A push-on cap protects the front of a cine lens; two opposed sliders grip the lens. Heights run forward from the lens rim, other distances from the axis.

- Lens: 80 mm outside, thread M77 x 0.75 inside (76.2 mm at the crests), 7 mm deep.
- Slider bodies: 36 mm wide, 7.9 mm high, backs at 22.15 mm. They move 1.2 mm inward, which the cap must limit.
- Slider claws: radius 36.75 to 37.9 mm, 28 mm wide, reaching 2.5 mm into the thread. Their teeth stand out to radius 38.5 mm and grip it.
- Slider arms: 19.55 to 20.8 mm either side of the centreline, up to 3.9 mm high. Barbs reach 21.45 mm and must catch behind an edge 19.3 mm out.
- Springs: 3.2 mm in diameter, 15.6 mm long, inner ends at 21 mm, centred 3.1 mm high; up to 4 N.
- 2,000 a year.

The shape is all pockets and windows, so the cap is moulded in ABS with 1 degree of draft. It is 80 mm across, with pads 0.15 mm proud beside the sliders, and 7.8 mm high, including a 1.7 mm top.

A 75.8 mm spigot, 2.5 mm long, enters the thread with 0.2 mm a side and centres the cap. It is broken at the sliders, where their claws take over.

Each pocket gives its slider 0.2 mm a side. Its back wall carries the spring and ends the 1.2 mm travel. The 1.5 mm pocket floor stops at radius 35.3 mm, leaving room for the claws to draw in.

Windows reaching 21.0 mm either side of the centreline let the arms through. The barbs stand 0.45 mm wider and catch behind the window's inner edge, so a slider snaps in and stays.

CAD program (CadQuery, mm):

```python
"""Front cap."""

from math import radians, tan
import cadquery as cq

FRONT_D = 80
DRAFT = 1
CAP_H = 7.8
CAP_EDGE = 5.6
CAP_FLAT_R = 27
CAP_WALL = 1.7
PAD_Y = 22.9
PAD_H = 4
PAD = 0.15
CAP_BORE_R, CAP_SPIGOT_R, CAP_SPIGOT_L, FLOOR_T, POCKET_X, PINCH = 36.7, 37.9, 2.5, 1.5, 21, 1.2
SLIDER_Y = 18
WING_Y = 20.8
CAP_PLAY = 0.2


def drafted(x, half, z0, z1, taper=DRAFT):
    """A block from x outward, 2 x half wide at z = 0, that narrows upward by the taper."""
    lean = z0 * tan(radians(taper))
    inset = (z1 - z0) * tan(radians(taper))
    length, width = 30, 2 * (half - lean)
    return (
        cq.Workplane("XY", origin=(x + lean + length / 2, 0, z0))
        .rect(length, width)
        .workplane(offset=z1 - z0)
        .rect(length - 2 * inset, width - 2 * inset)
        .loft(ruled=True)
    )


def dome(r, z0, edge, top):
    """A drafted disc with a domed rim, r in radius at z = 0."""
    slope = tan(radians(DRAFT))
    return (
        cq.Workplane("XZ")
        .moveTo(r - edge * slope, edge)
        .lineTo(r - z0 * slope, z0)
        .lineTo(0, z0)
        .lineTo(0, top)
        .lineTo(CAP_FLAT_R, top)
        .tangentArcPoint((r - edge * slope, edge), relative=False)
        .close()
        .revolve(360, (0, 0, 0), (0, 1, 0))
    )


def both_sides(body):
    """The body and its copy half a turn about Z."""
    return body.union(body.rotate((0, 0, 0), (0, 0, 1), 180))


def cap_room():
    return dome(CAP_BORE_R, -CAP_SPIGOT_L, 5, CAP_H - CAP_WALL)


def front_cap_outside():
    pad = dome(FRONT_D / 2 + PAD, 0, CAP_EDGE, CAP_H).intersect(drafted(POCKET_X, PAD_Y, 0, PAD_H))
    pocket = drafted(POCKET_X, SLIDER_Y + CAP_PLAY, FLOOR_T, CAP_H + 1, -DRAFT)
    return dome(FRONT_D / 2, 0, CAP_EDGE, CAP_H).union(both_sides(pad)).cut(both_sides(pocket))


back = POCKET_X - CAP_WALL
# floor and back wall of a slider's pocket
tray = drafted(back, SLIDER_Y + CAP_PLAY, 0, CAP_H, -DRAFT).intersect(
    cq.Workplane("XY").circle(CAP_BORE_R - PINCH - CAP_PLAY).extrude(CAP_H, both=True)
)
room = (
    cap_room()
    .cut(both_sides(drafted(back, WING_Y + CAP_PLAY + CAP_WALL, 0, CAP_H, -DRAFT)))
    .union(both_sides(drafted(back - 1, WING_Y + CAP_PLAY, -CAP_SPIGOT_L, PAD_H + 0.1).cut(tray)))
)
cap = (
    front_cap_outside()
    .union(cq.Workplane("XY").circle(CAP_SPIGOT_R).extrude(-CAP_SPIGOT_L))
    .cut(room)
)

result = cap
```
